- Holds a steriliser's drain valve, so that the user's hand doesn't load the pipes.
- Datum: the base's top face, and the valve's front shoulder.
- The valve's axis is level, 41 mm above the base. Its body is a 30 mm cube behind the shoulder, with a pipe leaving at the back and another at one side.
- In front, an M18 × 1 neck stands out 7 mm. Its nut is 4 mm thick.
- The base has two M4 threads, 36 mm behind the shoulder and 24 mm to each side of the axis.
- The cabinet wall is 27 mm in front of the shoulder.
- Load: 4 N m on the valve's stem and a 50 N push along it.
- Hot water may drip here. 600 a year.

The neck settles the thickness: 7 mm less a 4 mm nut leaves 3 mm. I take 3 mm sheet, in 304 because of the drips, laser-cut with its holes and bent once.

The upright stands against the valve's shoulder, with an 18.5 mm hole at 41 mm for the neck. It is 64 mm wide and 59 mm tall, which leaves steel all round the nut. The foot turns back under the valve, where the base's threads are, and keeps the space towards the wall free. Its two 5 mm holes give the M4 screws some play, so the valve can settle to its pipes before they are tightened.

A 50 N push bends the upright at the foot with 50 × 41 / (64 × 3² / 6) = 21 MPa. The 4 N m puts about 83 N on each screw, across their 48 mm spacing.

CAD program (OpenSCAD, mm):

```openscad
// Valve bracket.

$fn = 96;

CAB_Z = 90;
SHEET = 1;
BASE_T = 3;
BASE_Z = CAB_Z + SHEET;
BASE_TOP = BASE_Z + BASE_T;
DRAIN_Z = 135;
BRACKET_T = 3;
BRACKET_HOLES = [[-36, -24], [-36, 24]];

t = BRACKET_T;
rise = DRAIN_Z - BASE_TOP;
eps = 0.01;

module rod(d, z0, z1) {
    translate([0, 0, z0])
        cylinder(d = d, h = z1 - z0);
}

// A right-angled profile with an inner radius of t. The sheet runs along x to the outside corner at the origin and rises along y.
module folded(length, height, t) {
    translate([-length, 0])
        square([length - 2 * t, t]);
    intersection() {
        translate([-2 * t, 2 * t])
            difference() {
                circle(r = 2 * t);
                circle(r = t);
            }
        translate([-2 * t, 0])
            square(2 * t);
    }
    translate([-t, 2 * t])
        square([t, height - 2 * t]);
}

// A piece's z points to the right.
module sideways(x, y, z) {
    translate([x, y, z])
        rotate([0, 90, 0])
            children();
}

module bracket() {
    difference() {
        translate([t, 0, 0])
            rotate([90, 0, 0])
                linear_extrude(height = 64, center = true)
                    folded(42 + 2 * t, rise + 18, t);
        sideways(0, 0, rise)
            rod(18.5, -eps, t + eps);
        for (p = BRACKET_HOLES)
            translate(p)
                rod(5, -eps, t + eps);
    }
}

bracket();
```
